Please design the four-stud plate of a build-it-yourself toy quadcopter. Eight of them clamp the motor pods to the frame, one under and one over each joint, and two more lift the battery deck.

Measure from the first stud place, at the underside. Below and above, it joins bricks at 0, 8, 16 and 24 mm. Their studs are 4.85 mm across for the lowest 1.6 mm, then taper to 4.7 mm at 3 mm high. The plate level is 4 mm high and a row is 8 mm wide. On an arm, a round pod of up to 5.62 mm radius stands with its axis at 33.7 mm.

A rotor lifts with 0.3 N at that axis. The joint must hold in flight, yet a child must be able to pull a plate off by hand, at roughly 20 to 25 N. Yearly need: 800,000.

At 800,000 a year this is a moulded ABS part, and its real job is a repeatable grip. The body is 31.8 × 7.8 × 4 mm, which leaves 0.1 mm a side in the grid and at least 0.18 mm to the pod.

A solid block would be too stiff to grip evenly, so the underside is hollow, with 1.05 mm walls and a 0.95 mm roof. Small ribs on the walls are 0.05 mm tight on a stud's diameter. Hollow pins between the stud places are 0.02 mm tight. I estimate 23 N for the whole plate, to be tested. Over four studs that is about 5.8 N each, and one stud bears 5.8 × 8 = 46 N mm about its neighbour. The lift's 0.3 × 33.7 = 10 N mm is small beside that.

The plate's own studs taper above 1.6 mm, so the next plate grips only their lower part, where its walls can give. They are cored to avoid thick sections. One stud has a 0.25 mm deep dimple that keeps the gate's scar below the face the next brick meets. Walls have 0.6° draft.

The part in CadQuery (millimetres):

```python
"""Plate 1x4. The origin is at the middle of the underside; the brief's first stud place is at x = -12."""

import cadquery as cq

PITCH = 8
PLATE_H = 4
SIDE_PLAY = 0.1
PLATE_W = PITCH - 2 * SIDE_PLAY
BRICK_WALL, BRICK_ROOF = 1.05, 0.95
STUD_D, STUD_H, STUD_EDGE = 4.85, 3, 0.3
STUD_LAND, STUD_TOP_D = 1.6, 4.7  # a stud tapers above its land, so it is gripped only where wall and pin can give
STUD_CORE_D, STUD_CAP = 3, 1.2
RIB_GRIP, PIN_GRIP = 0.05, 0.02  # tight on a stud's diameter, most at the springy walls: about 5.8 N a stud, 23 N a plate of four; a brick mould holds each to 0.01
RIB_R, PIN_R = (STUD_D - RIB_GRIP) / 2, (PITCH - STUD_D + PIN_GRIP) / 2
PIN_HOLE_D, RIB_ANGLE = 1.3, 14
LEAD_IN = 0.3
DIMPLE_D, DIMPLE_DEPTH, GATE_D = 2.4, 0.25, 1.2
DRAFT = 0.6


def row(count):
    """Stud places along x, about the middle."""
    return [((k - (count - 1) / 2) * PITCH, 0) for k in range(count)]


def turned(outline, angle=360):
    """A solid of revolution about z from (radius, z) corners."""
    return cq.Workplane("XZ").polyline(outline).close().revolve(angle, (0, 0, 0), (0, 1, 0))


def stud():
    outline = [(0, 0), (STUD_D / 2, 0), (STUD_D / 2, STUD_LAND), (STUD_TOP_D / 2, STUD_H), (0, STUD_H)]
    return turned(outline).edges(">Z").fillet(STUD_EDGE)


def gate_dimple():
    """The ring-shaped hollow round a pin gate, which keeps the gate's scar below the face."""
    return turned([(GATE_D / 2, 0), (GATE_D / 2 + 0.05, -DIMPLE_DEPTH), (DIMPLE_D / 2 - DIMPLE_DEPTH, -DIMPLE_DEPTH), (DIMPLE_D / 2, 0)])


def grip_rib():
    """A rib on the wall at +x of a stud place."""
    back, top = (PLATE_W - BRICK_WALL) / 2, PLATE_H - BRICK_ROOF / 2
    outline = [(RIB_R + LEAD_IN, 0), (back, 0), (back, top), (RIB_R, top), (RIB_R, LEAD_IN)]
    return turned(outline, RIB_ANGLE).rotate((0, 0, 0), (0, 0, 1), -RIB_ANGLE / 2)


def grip_pin():
    """The hollow pin between two stud places."""
    r, hole, roof = PIN_R, PIN_HOLE_D / 2, PLATE_H - BRICK_ROOF
    return turned([(hole, 0), (r - LEAD_IN, 0), (r, LEAD_IN), (r, roof + BRICK_ROOF / 2), (0, roof + BRICK_ROOF / 2), (0, roof), (hole - 0.05, roof)])


def add_studs(body, places, z, wall, gates=()):
    """Studs on the face at z, cored from below through a wall."""
    core_h = wall + STUD_H - STUD_CAP
    core = turned([(0, 0), (STUD_CORE_D / 2, 0), (STUD_CORE_D / 2 - 0.05, core_h), (0, core_h)])
    for x, y in places:
        body = body.union(stud().translate((x, y, z)))
    for x, y in places:
        body = body.cut(core.translate((x, y, z - wall)))
    for x, y in gates:
        body = body.cut(gate_dimple().translate((x, y, z + STUD_H)))
    return body


def add_grips(body, places):
    """A pin between neighbouring stud places, and a rib on each wall beside a place."""
    for (x, y), (next_x, _) in zip(places, places[1:]):
        body = body.union(grip_pin().translate(((x + next_x) / 2, y, 0)))
    ribs = [(place, turn) for place in places for turn in (90, 270)]
    ribs += [(places[0], 180), (places[-1], 0)]
    for (x, y), turn in ribs:
        body = body.union(grip_rib().rotate((0, 0, 0), (0, 0, 1), turn).translate((x, y, 0)))
    return body


def plate(count, studs, gate):
    length = count * PITCH - 2 * SIDE_PLAY
    places = row(count)
    cavity = (
        cq.Workplane("XY")
        .rect(length - 2 * BRICK_WALL, PLATE_W - 2 * BRICK_WALL)
        .extrude(PLATE_H - BRICK_ROOF, taper=DRAFT)
    )
    body = cq.Workplane("XY").rect(length, PLATE_W).extrude(PLATE_H, taper=DRAFT).cut(cavity)
    body = add_grips(body, places)
    return add_studs(body, [places[k] for k in studs], PLATE_H, BRICK_ROOF, [places[gate]])


PLATE_1X4 = (4, range(4), 2)

result = plate(*PLATE_1X4)
```
